Each of a stainer's three tube pumps has an acetal arm that lies on an aluminium deck. A pin in the arm reaches down through the deck, where a spring pulls it and a release bar pushes it. Heights are from the deck's top face.

- The arm is 8.6 mm thick and has a 2.9 mm hole for the pin. Nothing may stand above it.
- Arm and pin are lowered into place together. The deck is 3 mm thick, with a slot 3.6 mm wide; the slot's ends stop the pin, and so the arm.
- The release bar pushes the pin between 3.4 and 5.4 mm below the deck's top.
- The spring's hook, of 0.9 mm wire, pulls sideways 12 mm below it. Fully open, the spring is stretched 26.2 mm at 0.60 N/mm: 15.7 N.
- Drips of stain and methanol can reach it.
- Number needed: 1200 a year.

The pin goes down through a 3.6 mm slot with its arm, so it can have no head or collar below. I make it a plain 3 mm pin, 23.1 mm long, and hold the spring's hook in a groove.

The groove is 1.5 mm wide for the 0.9 mm wire and is centred 12 mm below the deck's top. Its core is 1.8 mm thick, and 1.75 mm of full diameter below it keeps the hook on.

Bending is worst where the pin leaves the arm: 15.7 N x 12 mm = 188 N mm, or 71 MPa on a 3 mm round. The groove weakens the pin only beside the hook, where there is hardly any bending.

The top 8.6 mm is knurled and pressed into the 2.9 mm hole, with a 0.3 mm chamfer at its end. It finishes level with the arm.

It is turned from 303 stainless, which cuts freely and stands the drips, and then tumbled to take off burrs.

The part in OpenSCAD (millimetres):

```openscad
// Arm pin. Knurled where it is pressed into the arm.

$fn = 96;

DECK_Z = 159;
ARM_T = 8.6;
HOOK_Z = 147;
HOOK_D = 1.8;

// Revolves (radius, z) points about z.
module turned(profile) {
    rotate_extrude()
        polygon(profile);
}

// The end of a pin that takes a spring's hook; z = 0 is the top of the deck.
function hook_groove() =
    let (z = HOOK_Z - DECK_Z)
    [
        [0, z - 2.5],
        [1.5, z - 2.5],
        [1.5, z - 0.75],
        [HOOK_D / 2, z - 0.75],
        [HOOK_D / 2, z + 0.75],
        [1.5, z + 0.75]
    ];

turned(concat(hook_groove(), [[1.5, ARM_T - 0.3], [1.2, ARM_T], [0, ARM_T]]));
```
